Joins the supply and load neutrals in a 200 A meter box, one cable from above and one from below. It also has to keep the two insulators beside it from spreading. Sizes in mm from the back wall and the connector's centre.

- Cables: 6 AWG to 250 kcmil (4.7 to 14.6 across), each under an M14 x 1.5 x 20 socket screw from the front at 31 N·m.
- Carrier behind: a flat strip 18 wide, its face 38 from the wall, with clearance holes 8 above and 8 below the centre. M6 x 12 screws come from behind, heads bearing at 34.5. They must not reach the cables.
- Each insulator has a rail from 10.4 to 13.1 off the centre line, its top 46 from the wall, 57 long. Behind the rail the insulator drops to 42.5. Its body starts 15.4 off the centre line.
- Volume: 20,000 a year.

Everything except the screws runs the same way along the cable, so one extruded section can hold it all: bore, hooks and mounting keel. I saw it 57 mm long from 6061-T6, mill and tap it, and tin it for copper or aluminium cable.

The 16 mm bore runs from end to end. Its centre is 15.5 mm behind the front face, which leaves 7.5 mm of metal for each M14 thread. A 20 mm screw reaches 6 AWG, and still has nearly four threads on 250 kcmil.

The foot is 30 mm wide with a 1.6 mm hook down each side. The hooks drop 3 mm behind the rails with 0.3 mm play and hold the insulators together.

A keel 18 mm wide rests on the carrier. Keel and floor give 9.5 mm for the M6 threads, and the screws stop 1 mm short of the bore.

A window 18 x 12.5 mm is milled between the cable screws. About 450 mm² remains there, or 0.44 A/mm².

The model, in OpenSCAD:

```openscad
// Neutral connector. Z is 0 at its front face, 71 from the back wall, and points to the front; Y runs up along the cables.

$fn = 96;

BORE_D = 16;
BORE_DEEP = 15.5;
SET_D = 14;
SET_SINK = 15;
NEUTRAL_L = 57;
NEUTRAL_W = 27;
NEUTRAL_H = 28;
NEUTRAL_SCREW = 17.5;
LAND = 1;
NEUTRAL_FOOT = [30, 8];  // the foot hooks behind a rail on each block: the three bear torque as one frame
HOOK_T = 1.6;
HOOK_H = 3.5;
WINDOW_W = 18;
WINDOW_L = 12.5;
WINDOW_R = 3;  // round corners
KEEL = 5;
BOND_AT = 8;  // two bonding screws come from behind and stay out of the bore
eps = 0.01;

module neutral_section() {
    hook_w = NEUTRAL_FOOT[0] - 2 * HOOK_T;
    difference() {
        union() {
            difference() {
                translate([0, -NEUTRAL_H]) {
                    translate([-NEUTRAL_W / 2, 0]) square([NEUTRAL_W, NEUTRAL_H - LAND]);
                    translate([-NEUTRAL_FOOT[0] / 2, 0]) square(NEUTRAL_FOOT);
                }
                translate([-hook_w / 2, -NEUTRAL_H - eps]) square([hook_w, HOOK_H + eps]);
            }
            translate([-WINDOW_W / 2, -NEUTRAL_H - KEEL]) square([WINDOW_W, NEUTRAL_H + KEEL]);
        }
        translate([0, -BORE_DEEP]) circle(d = BORE_D);
    }
}

module window() {
    hull()
        for (x = [-1, 1], y = [-1, 1])
            translate([x * (WINDOW_W / 2 - WINDOW_R), y * (WINDOW_L / 2 - WINDOW_R)])
                circle(WINDOW_R);
}

module set_screw_hole() {
    sink = (SET_SINK - SET_D) / 2;
    translate([0, 0, -BORE_DEEP]) cylinder(d = SET_D, h = BORE_DEEP);
    translate([0, 0, -sink])
        cylinder(r1 = SET_D / 2, r2 = SET_SINK / 2 + eps, h = sink + eps);
}

difference() {
    rotate([90, 0, 0])
        linear_extrude(NEUTRAL_L, center = true) neutral_section();
    translate([0, 0, -BORE_DEEP])
        linear_extrude(BORE_DEEP + eps) window();
    for (y = [-BOND_AT, BOND_AT])
        translate([0, y, -BORE_DEEP - NEUTRAL_H]) cylinder(r = 3, h = NEUTRAL_H);
    for (y = [-NEUTRAL_SCREW, NEUTRAL_SCREW])
        translate([0, y, 0]) set_screw_hole();
}
```
